Sixty a year, two per aircraft: the member that closes the back of an outer wing panel and carries its aileron. Stations are measured along the span from the aileron's middle, outboard positive.

The panel runs from −768 to +310. Ribs end against this member's front face at −765, −530 and +290. The skins end over it, top and bottom. Their inner faces are about 20 apart at the root and a little less at the tip.

The aileron hangs on four bought hinge points at −240, −80, 80 and 240, on one line. Each has a round nylon shank, 4.7 across and 16 long, that enters from behind.

At servo stall the aileron's rod pulls with 91 N at station 0. The aileron's own air load is about 20 N. Expect damp and heat.

The hinges decide the thickness. I take 9 mm plywood, laser-cut and sealed. A shank then has π × 4.7 × 9 = 133 mm² of glue. If a single hinge took the rod's whole 91 N, that would be 0.7 MPa. The two nearest share it in fact. Glue grips smooth nylon poorly, so the shanks are roughened before they go in.

The holes are 4.8 mm, which leaves 0.05 mm all round for glue. All four are cut in the same pass as the outline, so they lie on one straight line and the aileron doesn't bind. The shanks are longer than the wood is thick, and their ends stand free inside the wing.

The top and bottom edges taper from root to tip, and the laser cuts them square. The skins slope, so only the back corners come within about 0.3 mm of them. Toward the front the gap opens to about 2.3 mm on top and 0.6 mm below. Thickened epoxy must fill both wedges over the full 9 mm; thin glue would hold only a strip at the back. Each end stops 0.5 mm short of the panel's end.

The model, in OpenSCAD:

```openscad
// Panel rear spar. Its x runs outboard from the aileron's middle.

$fn = 96;

BOND = 0.15;
HEAVY_PLY = 9;
CHORD = 348;
TIP_CHORD = 270;
TIP_NOSE = 50;
THICK = 0.15;  // NACA 4415
CAMBER = 0.04;
PANEL_ROOT = 422;
PANEL_TIP = 1500;
SKIN = 1.3;
FLAP_CHORD = 70;
HINGE_Z = 7.5;
AILERON_START = 880;
AILERON_HINGES = [-240, -80, 80, 240];
HINGE_D = 4.7;
AILERON_Y = (AILERON_START + PANEL_TIP) / 2;
eps = 0.1;

// A point of a four-digit NACA section; u is negative below and positive above.
function foil_point(u, nose, chord, thick, camber) =
    let (
        x = u * u,
        half = 5 * thick * (0.2969 * abs(u) - 0.126 * x - 0.3516 * pow(x, 2) + 0.2843 * pow(x, 3) - 0.1036 * pow(x, 4))
            + 0.6 * pow(x, 4) / chord,
        mean = camber * (1 - pow((x - 0.4) / (x < 0.4 ? 0.4 : 0.6), 2))
    )
    [nose + chord * x, chord * (mean + (u < 0 ? -half : half))];

// A four-digit NACA section as [x, z], from below round the nose to above, as far back as upto, set in by inset.
function foil(nose, chord, thick, camber, inset = 0, upto = 0.94, count = 20) = [
    for (k = [-count:count])
        let (
            u = sqrt(upto) * k / count,
            step = foil_point(u + 1e-5, nose, chord, thick, camber) - foil_point(u - 1e-5, nose, chord, thick, camber),
            way = step / norm(step)
        )
        foil_point(u, nose, chord, thick, camber) + inset * [way[1], -way[0]]
];

// Leading edge and chord at y.
function planform(y) =
    let (share = (y - PANEL_ROOT) / (PANEL_TIP - PANEL_ROOT))
    [TIP_NOSE * share, CHORD + (TIP_CHORD - CHORD) * share];

function rear_face(y) = planform(y)[0] + planform(y)[1] - FLAP_CHORD;

// The lower and upper edge of the rear spar at y, from the hinge line.
function rear_spar_edges(y) =
    let (
        plan = planform(y),
        face = rear_face(y),
        inside = [
            for (p = foil(plan[0], plan[1], THICK, CAMBER, SKIN + BOND, count = 600))
                if (-HEAVY_PLY < p[0] - face && p[0] - face < 0.5) p[1]
        ]
    )
    [
        max([for (z = inside) if (z < HINGE_Z) z]) - HINGE_Z,
        min([for (z = inside) if (z > HINGE_Z) z]) - HINGE_Z
    ];

root = PANEL_ROOT + 0.5;
tip = PANEL_TIP - 0.5;
root_edges = rear_spar_edges(root);
tip_edges = rear_spar_edges(tip);

module spar() {
    difference() {
        translate([0, 0, -HEAVY_PLY / 2])
            linear_extrude(height = HEAVY_PLY)
                polygon([
                    [root - AILERON_Y, root_edges[0]],
                    [tip - AILERON_Y, tip_edges[0]],
                    [tip - AILERON_Y, tip_edges[1]],
                    [root - AILERON_Y, root_edges[1]]
                ]);
        for (station = AILERON_HINGES)
            translate([station, 0, 0])
                cylinder(r = HINGE_D / 2 + 0.05, h = HEAVY_PLY + 2 * eps, center = true);
    }
}

spar();
```
